The right hand of a robot dance partner lies on the student's back and guides with a steady push. It has no moving fingers. Lengths are from the wrist's hinge axis.

- Fits over a flat metal tang, 20 mm wide and 12 mm thick, which ends at 62 mm.
- To lie flat on the back, the hand is rolled 32° about its length and leaned 5° against the tang, both about a point at 40 mm.
- Keep the first 22 mm free for the hinge.
- Guiding force: 60 N at the palm, about 78 mm out; it may also land on a fingertip.
- Size and form of an adult's open hand, with separate fingers and a thumb, and nothing sharp against thin clothing.
- Must not work loose in daily use.
- One a year.

A single free-form piece with separate fingers calls for printing. PA12 powder needs no supports between the fingers, and the nylon is tough.

The palm is solid, up to 83 mm wide and 34 mm thick, and starts 25 mm from the hinge. A socket of 20.3 × 12.3 mm takes the tang, which reaches about 37 mm into the palm and is bonded there. The roll and lean are built into the socket, so the tang stays a plain flat bar and the angles cannot slip.

Four fingers, 76 to 86 mm long, curl by 8°; the thumb is 68 mm long and spread by 22°. All taper to round tips. The slimmest has an 8 mm root radius. With the whole 60 N on its tip, the root sees 60 × 76 / 402 = 11 MPa, low for this nylon.

The model, in build123d:

```python
"""Right hand."""

import math
from bisect import bisect
from functools import cache
from itertools import accumulate
from build123d import *

LINK_T = 12
TANG = (62, 20)
PALM = [(25, -17, 17, -15, 15, 2.4), (48, -27, 25, -17, 17, 2.4), (78, -41, 36, -17, 16, 2.6), (106, -44, 39, -14, 14, 2.8), (134, -39, 37, -10, 10, 3)]
OPEN_FINGERS = [((116, 27, 0), 1, 76, 9, 0, 8), ((118, 9, 0), 0, 86, 9.2, 0, 8), ((117, -10, 0), -1, 80, 9, 0, 8), ((112, -29, 0), -2, 76, 8, 0, 8), ((62, 22, -2), 22, 68, 12, 0, 10)]
ARMS = {"left": dict(side=1, swing=12, lift=38, twist=128, elbow=108, wrist=5, lean=-14, roll=0),
        "right": dict(side=-1, swing=54, lift=30, twist=-15, elbow=82, wrist=19, lean=5, roll=32)}
Z = Vector(0, 0, 1)
SIDES = (1, -1)


def heading(angle):
    return Vector(math.cos(math.radians(angle)), math.sin(math.radians(angle)), 0)


def section(x, y0, y1, z0, z1, n, mid, side):
    """The outline across X at x: y0 to y1 wide at height mid, z0 to z1 high; n is 2 for an ellipse and more for a fuller shape."""
    y, half, edges = (y0 + y1) / 2, (y1 - y0) / 2, []
    for high in (z1 - mid, z0 - mid):
        if abs(high) < 1e-6:
            edges.append(Edge.make_line((x, y1, mid), (x, y0, mid)))
            continue
        turns = [k * math.pi / 400 for k in range(401)]
        rise = [abs(math.sin(t)) ** (2 / n) if 0 < k < 400 else 0 for k, t in enumerate(turns)]
        fine = [Vector(x, y + half * math.copysign(abs(math.cos(t)) ** (2 / n), math.cos(t)), mid + high * r) for t, r in zip(turns, rise)]
        run = [0, *accumulate((b - a).length for a, b in zip(fine, fine[1:]))]
        stations = [(bisect(run, s := run[-1] * k / 12) - 1, s) for k in range(1, 12)]
        points = [fine[0], *(fine[i] + (fine[i + 1] - fine[i]) * ((s - run[i]) / (run[i + 1] - run[i])) for i, s in stations), fine[-1]]
        edges.append(Edge.make_spline(points, [Z * (way * math.copysign(run[-1] / 12, high)) for way in SIDES], parameters=list(range(13)), scale=False))
    return Wire([edges[side < 0], Edge.make_line((x, y0, mid), (x, y1, mid))] if side else edges)


def edge_rows(row, depth):
    """Rows that close an end flat, with an edge of that radius."""
    x, y0, y1, z0, z1, n, mid = row
    edges = [(f, abs(depth) * (1 - f)) for f in (0.12, 0.2, 0.3, 0.4, 0.5, 0.6, 0.7, 0.8, 0.87, 0.93, 0.97, 0.99, 1)]
    return [(x + depth * (1 - math.sqrt(1 - f * f)), y0 + e, y1 - e, z0 + e, z1 - e, n, mid) for f, e in edges]


def even(rows):
    """Rows at even steps, on curves that pass through the given ones and never overshoot them."""
    steps = [math.hypot(b[0] - a[0], max(abs(v - u) for u, v in zip(a[1:5], b[1:5]))) for a, b in zip(rows, rows[1:])]
    rates = [[(v - u) / h for u, v in zip(a, b)] for a, b, h in zip(rows, rows[1:], steps)]
    slopes = [rates[0], *([2 * p * q / (p + q) if p * q > 0 else 0 for p, q in zip(a, b)] for a, b in zip(rates, rates[1:])), rates[-1]]
    out, count = [], 24
    for i in range(count):
        s, k = i * sum(steps) / (count - 1), 0
        while k < len(steps) - 1 and s > steps[k]:
            s, k = s - steps[k], k + 1
        t, h = s / steps[k], steps[k]
        out.append([(1 + 2 * t) * (1 - t) ** 2 * a + t * (1 - t) ** 2 * h * p + t * t * (3 - 2 * t) * b + t * t * (t - 1) * h * q for a, b, p, q in zip(rows[k], rows[k + 1], slopes[k], slopes[k + 1])])
    return out


def lofted(rows, wall=0.0, start=0, end=0, side=0, at=Plane.XY):
    """A smooth solid along X through rows. start, end: an edge radius that closes that end. wall: the room inside instead. side: only the half above (1) or below (-1) the widest line."""
    rows = [(*r[:6], r[6] if len(r) > 6 else (r[3] + r[4]) / 2) for r in rows]
    if wall:
        near = [(rows[max(k - 1, 0)], rows[min(k + 1, len(rows) - 1)]) for k in range(len(rows))]
        rows = [(r[0], *(r[i] + wall * math.hypot(1, (b[i] - a[i]) / (b[0] - a[0])) * (1 if i % 2 else -1) for i in range(1, 5)), *r[5:]) for r, (a, b) in zip(rows, near)]
    for way, radius in ((1, start), (-1, end)):
        first, *rest = rows[::way]
        first = (first[0] + way * (wall if radius else -bool(wall)), *first[1:])
        rows = ((edge_rows(first, way * max(radius - wall, 1)) if radius else [first]) + rest)[::way]
    return Solid.make_loft([at * section(*r[:6], r[6] - side * bool(wall), side) for r in even(rows)])


def finger(root, spread, length, r, lean, curl, palm):
    """A tapering finger with a round tip, curling toward the palm's side of z."""
    tip, here, last, sections = 0.7 * r, Vector(root[0], root[1], -palm * root[2]), 0, []
    stations = [(k * (length - tip) / 8, r + (tip - r) * k / 8) for k in range(9)] + [(length - tip + tip * math.sin(a), tip * math.cos(a)) for a in (0.45, 0.9, 1.3)]
    along = lambda s: heading(spread) * math.cos(a := math.radians(lean + curl * s / length)) + Z * (palm * math.sin(a))
    for s, radius in stations:
        here, last = here + along((s + last) / 2) * (s - last), s
        sections.append(Wire.make_circle(radius, Plane(here, heading(spread + 90).cross(along(s)) + heading(spread + 90) * 0.4, along(s))))
    return Solid.make_loft(sections)


def hand_frame(arm):
    """How the hand sits on its wrist link."""
    return Pos(40, 0, 0) * Rot(0, arm["lean"], 0) * Rot(arm["roll"], 0, 0) * Pos(-40, 0, 0)


def hand(arm, fingers):
    with BuildPart() as piece:
        add(lofted(PALM, start=8, end=8))
        with Locations(hand_frame(arm).inverse()):  # socket of the wrist link
            Box(TANG[0] + 1, TANG[1] + 0.3, LINK_T + 0.3, align=(Align.MIN, Align.CENTER, Align.CENTER), mode=Mode.SUBTRACT)
        for sizes in fingers:
            add(finger(*sizes, arm["side"]))
    return piece.part


@cache
def make_right_hand():
    return hand(ARMS["right"], OPEN_FINGERS)


result = make_right_hand()
```
